- A coloured accent on a teaching robot's ears, shoulders and hips, and a cover for a visible joint line. One part must serve all six places.
- Shoulders and hips: it sits in an annular groove in a moulded cover, 46.6 inside, 52.4 outside and 1 deep.
- Ears: it lies on a flat, round a raised centre of 46.6 mm diameter and 0.8 high, and must hide a circular gap at 50 mm diameter.
- No working load, but it gets knocked in falls and touched by students, so no sharp edges and no flaking colour.
- Volume: 6,000 a year.

One size fits both seats: 52 outside and 47 bore. That leaves 0.2 mm a side in the groove and round the ear's centre. At the ear, the 2.5 mm wide band covers the 50 mm gap with 1 mm to spare outside it and 1.5 inside.

It is 2 mm thick, so half of it stands out of the groove and catches the light. A 0.6 mm chamfer takes the sharp outer edge away; the bore's edge has none and must be deburred.

I turn it from 6061 tube and part it off; bar would waste the whole middle. A ring moulded in orange plastic would need no paint, but it wouldn't gleam like metal; painted to do so, it would chip when the robot falls. Anodising colours the metal's own surface orange. With no load to carry, the ring is bonded and needs no holes.

The model, in build123d:

```python
"""Trim ring."""

from build123d import *

def outline(*corners):
    """A polygon sketch; a third number rounds that corner."""
    points = [c[:2] for c in corners]
    if sum(a[0] * b[1] - a[1] * b[0] for a, b in zip(points, points[1:] + points[:1])) < 0:
        points.reverse()
    with BuildSketch(mode=Mode.PRIVATE) as shape:
        Polygon(*points, align=None)
        for u, v, radius in (c for c in corners if len(c) > 2):
            fillet(shape.vertices().sort_by_distance((u, v, 0))[0], radius)
    return shape.sketch


def turn(profile, plane=Plane.XY, mode=Mode.ADD):
    """Revolves corners (radius, height) about the normal of a plane."""
    revolve(plane * (Plane.XZ * outline(*profile)), axis=Axis(plane.origin, plane.z_dir), mode=mode)


RING_D, RING_BORE, RING_THICK = 52, 47, 2


def trim_ring_profile():
    return ([(RING_D / 2 - 0.6, RING_THICK), (RING_D / 2, RING_THICK - 0.6), (RING_D / 2, 0)], [(RING_BORE / 2, RING_THICK), (RING_BORE / 2, 0)])


outside, inside = trim_ring_profile()
with BuildPart() as ring:
    turn(outside + inside[::-1])

result = ring.part
```
